- Connects a gear to the side plate of a claw finger, concentric with the finger's pivot, and passes 11.4 N m between them.
- Datum: pivot axis and the plate's outer face.
- Bearing: its 12.70 mm outer ring stands 1.12 mm proud of the plate. A 12 mm collar must pass through the hub to the inner ring.
- Plate: four 3.6 mm holes at ±6.92 mm both ways, with a threaded ring behind. The 6-32 screws are 12.7 mm long, their heads 5.6 mm across; they must hold at least 3 mm of thread beyond the 2.5 mm plate.
- Gear: 25.4 mm bore, 3.5 mm web, 3.6 mm holes every 45° at 19.05 mm radius. Its screws are 7.9 mm long.
- Other screw heads, 3.5 mm high, stand on the plate from 29 mm radius outward. The gear's web passes over them.
- One claw a year, two hubs in it.

Everything here is concentric, so the hub is turned from 6061 and then drilled. Its 12.73 mm bore fits over the proud bearing ring, which centres it on the pivot itself. The bore also passes the 12 mm collar.

The gear seats on a face 5 mm above the plate, and so clears the 3.5 mm screw heads by 1.5 mm. A 25.36 mm pilot, 1.5 mm high, centres it. The four plate screws bear on top of this pilot, and their heads fit inside the gear's bore. Through 6.5 mm of hub and 2.5 mm of plate, they still hold 3.7 mm of thread.

At 9.78 mm radius, 11.4 N m puts 291 N on each plate screw; at 19.05 mm, each of four gear screws takes 150 N. Eight threads match the gear's holes. The 45 mm diameter leaves 1.7 mm of metal outside them and stays well within 29 mm.

CAD program (build123d, mm):

```python
"""Gear hub. Centred on the pivot bearing's outer ring; its pilot centres the gear."""

import math
from build123d import *

PITCH = 19.05
BIG = 12.7
SMALL = 3.6
HUB_R = 9.78  # 0.770 in hub pattern
HUB_SQ = HUB_R * math.sqrt(0.5)
NO6 = 3.5
LEAD_IN = 0.4
GEAR_BORE = 25.4
HUB_D, HUB_H, HUB_PILOT_H = 45, 5, 1.5


def polar(r, degrees):
    return r * math.cos(math.radians(degrees)), r * math.sin(math.radians(degrees))


def square(half, x=0):
    return [(x + i * half, j * half) for i, j in ((1, 1), (-1, 1), (-1, -1), (1, -1))]


def revolved(profile):
    """A half section of (r, z) points, about Z."""
    with BuildSketch(Plane.XZ) as half:
        Polygon(*profile, align=None)
    revolve(half.sketch, Axis.Z)


HUB_PILOT_D, HUB_BORE = GEAR_BORE - 0.04, BIG + 0.03
HUB_TAPS = [polar(PITCH, a) for a in range(0, 360, 45)]

top, r, pilot, bore = HUB_H + HUB_PILOT_H, HUB_D / 2, HUB_PILOT_D / 2, HUB_BORE / 2
with BuildPart() as hub:
    revolved([(bore + 0.3, 0), (r - LEAD_IN, 0), (r, LEAD_IN), (r, HUB_H - LEAD_IN), (r - LEAD_IN, HUB_H), (pilot, HUB_H), (pilot, top - 0.3), (pilot - 0.3, top), (bore, top), (bore, 0.3)])
    with Locations(*square(HUB_SQ)):
        Hole(SMALL / 2)
    with Locations(*HUB_TAPS):
        Hole(NO6 / 2)

result = hub.part
```
